A palletizing robot keeps its gripper level through a chain of rods. This is the lowest one. It ties a fixed lug on the turret to a rocker at the elbow and always stays parallel to the lower arm. Datum: the lower pin and the rod's mid-plane.

- Pins 950 mm apart, each in a sealed roller bearing Ø80 × 45 mm, centred on the mid-plane.
- Each bearing is closed on the outside by a Ø112 cap with four M6 on Ø96.
- Lug and rocker faces lie 44 mm inside the mid-plane.
- The rod swings from 70° behind upright to 70° ahead. Half a degree past each end a buffer catches the lower arm. In a crash at full speed it gives 35 mm, 225 mm from the arm's axis, so the rod swings 9° further, to 79.4°.
- A motor 150 mm square, sides upright, stands through the rod's plane. Its axis is level with the lower pin and 235 mm ahead.
- Push or pull of 5.5 kN at both ends of the swing, double when the arm starts or stops.
- Needed: 300 a year.

Leaned 70° forward, the straight line between the pins passes only 235 × sin 20° = 80 mm from the motor's axis. The motor measures 75 to its sides and more toward its corners, so a straight rod hits it. This one humps over the motor near the lower pin, slants across the pin line and dips before the upper one. At 70° over 55 mm stay free. The crash into the buffer sets the hump's height. A hump 40 mm lower and 25 mm nearer the lower pin still clears the motor by about 16 mm at 70°, but touches it at about 74.5°, and at 79.4° the two overlap by over 20 mm. At that angle the motor's upper front corner stands 318 mm along the pin line and 75 × sin 79.4° − (235 + 75) × cos 79.4° = 17 mm above it. The rod's underside lies 29 mm above the line there, so about 12 mm stay free, measured square to the slanting rod. The hump lies about 105 mm off the pin line, still less than the dip near the upper end.

The bend costs strength, because the load no longer runs through the section. Near the upper end the rod lies 136 mm off the pin line. There it is 52 mm deep and 36 thick, and 5.5 kN bends it with about 55 MPa, or 110 when doubled. Ductile iron takes that, and a casting gives the curved shape with rounded edges at no extra work.

The eyes are Ø116 and 56 mm wide. Both bearing seats are bored from the same face, 0.03 mm tight, down to a 5.5 mm lip that holds the bearing.

CAD program (build123d, mm):

```python
"""Gooseneck rod, laid along X from the lower pin to the upper; the motor is toward -Y, the caps toward +Z."""

import math
from collections import namedtuple
from types import SimpleNamespace as Sizes
from build123d import *

def polar(radius, angle):
    return radius * math.cos(math.radians(angle)), radius * math.sin(math.radians(angle))


def ring(diameter, count, first=0, about=(0, 0)):
    """Points evenly spaced on a circle."""
    return [(about[0] + x, about[1] + y) for x, y in (polar(diameter / 2, first + 360 * k / count) for k in range(count))]


LOWER_ARM = 950
DRAFT = 1.1
TIGHT = 0.03  # comes off the seats of pressed bearings, N7
LEAD = 0.8  # lead-in of bored seats
PITCH = {3: 0.5, 4: 0.7, 5: 0.8, 6: 1, 8: 1.25, 10: 1.5, 12: 1.75, 16: 2, 20: 2.5}
BIG_END = Sizes(bore=40, outer=80, width=45, eye=116, wide=56, lip=70, gap=21.5, collar=50, head=4, pilot=18, screw=16, long=90, seat=45, cap=112, lid=9, holes=ring(96, 4, 45), lid_screw=6)
GOOSENECK_HALF = 18
Cut = namedtuple("Cut", "kind at way d depth through pitch")


def holes(kind, face, points, d, depth, through=False, pitch=None):
    """Holes into a face. kind: drill, tap, ream, sink (flat counterbore) or seat (bored, with a lead-in)."""
    return [Cut(kind, face.from_local_coords((x, y, 0)), -face.z_dir, d, depth, through, pitch or PITCH.get(d)) for x, y in points]


def machine(cuts):
    """Takes a list of holes out of the part that is being built."""
    for kinds in (("seat",), ("sink",), ("drill", "tap", "ream")):
        tools = []
        for cut in (c for c in cuts if c.kind in kinds):
            r = cut.d / 2
            side = [(r + LEAD, 0), (r, LEAD)] if cut.kind == "seat" else [(r, 0)]
            side.append((r, cut.depth))
            if cut.kind == "tap" and not cut.through:
                side += [(r - cut.pitch / 2, cut.depth), (r - cut.pitch / 2, cut.depth + 3 * cut.pitch)]
            section = Face(Wire.make_polygon([(x, 0, z) for x, z in [(0, 0), *side, (0, side[-1][1])]]))
            tools.append(Plane(cut.at, z_dir=cut.way) * Solid.revolve(section, 360, Axis.Z))
        if tools:
            add(tools, mode=Mode.SUBTRACT)


def blend(casting, shapes, radius):
    """Adds bosses to the casting that is being built, with a fillet where they meet it."""
    add(shapes)
    fillet(casting.edges(Select.NEW), radius)


def above(z, x=0, y=0):
    return Plane((x, y, z), (1, 0, 0), (0, 0, 1))


def shifted(points, *places):
    return [(x + u, y + v) for u, v in places for x, y in points]


def belt(wheels):
    """The outline that a belt takes anticlockwise round circles (x, y, radius); a negative radius is a hollow."""
    runs = []
    for (x0, y0, r0), (x1, y1, r1) in zip(wheels, wheels[1:] + wheels[:1]):
        heading = math.atan2(y1 - y0, x1 - x0) - math.asin((r1 - r0) / math.hypot(x1 - x0, y1 - y0))
        out = Vector(math.sin(heading), -math.cos(heading))
        runs.append((Vector(x0, y0) + out * r0, Vector(x1, y1) + out * r1))
    edges = []
    for (a, b), (c, _) in zip(runs, runs[1:] + runs[:1]):
        edges += [Edge.make_line(a, b), Edge.make_tangent_arc(b, b - a, c)]
    return Face(Wire(edges))


def disc(x, y, r):
    return Face(Wire.make_circle(r, above(0, x, y)))


def drafted(outline, z0, z1, edge=0, draft=DRAFT):
    """The outline at z0, drawn with draft to z1, where its edge is rounded."""
    with BuildPart() as half:
        extrude(outline, abs(z1 - z0), dir=(0, 0, 1), taper=draft)
        if edge:
            fillet(half.faces().sort_by(Axis.Z)[-1].edges(), edge)
    solid = half.solid() if z1 > z0 else half.solid().mirror(Plane.XY)
    return Pos(0, 0, z0) * solid


def slab(outline, z0, z1, parting=0, edge=0):
    """A cast plate or boss: widest at the parting, with draft to both faces."""
    return drafted(outline, parting, z1, edge).fuse(drafted(outline, parting, z0, edge))


ROD_ENDS = [(0, 0), (LOWER_ARM, 0)]
EYE_DEPTH = (BIG_END.wide + BIG_END.width) / 2
ROD_CUTS = Sizes(seats=holes("seat", above(BIG_END.wide / 2), ROD_ENDS, BIG_END.outer - TIGHT, EYE_DEPTH),
                 lips=holes("sink", above(-BIG_END.width / 2), ROD_ENDS, BIG_END.lip, BIG_END.wide - EYE_DEPTH, True),
                 taps=holes("tap", above(BIG_END.wide / 2), shifted(BIG_END.holes, *ROD_ENDS), BIG_END.lid_screw, 15),
                 ways=holes("drill", above(BIG_END.wide / 2), shifted(BIG_END.holes, *ROD_ENDS), BIG_END.lid_screw - PITCH[BIG_END.lid_screw], BIG_END.wide, True))
GOOSENECK_SIDE = [(0, 0, 50), (185, -35, -108), (880, -95, 85), (LOWER_ARM, 0, 50), (848, -70, -45), (175, -20, 158)]  # it bows over the shoulder motor, clear of it even in a crash, at 79.4 degrees


def rod_body(side, half, edge, stock=0):
    with BuildPart() as body:
        add(slab(belt(side), -half, half, edge=edge))
        blend(body, [slab(disc(*at, BIG_END.eye / 2), -BIG_END.wide / 2 - stock, BIG_END.wide / 2 + stock) for at in ROD_ENDS], BIG_END.wide / 2 - half - 1)
    return body.part


def gooseneck_body(stock=0):
    return rod_body(GOOSENECK_SIDE, GOOSENECK_HALF, 10, stock)


with BuildPart() as part:
    add(gooseneck_body())
    machine(ROD_CUTS.seats + ROD_CUTS.lips + ROD_CUTS.taps + ROD_CUTS.ways)

result = part.part
```
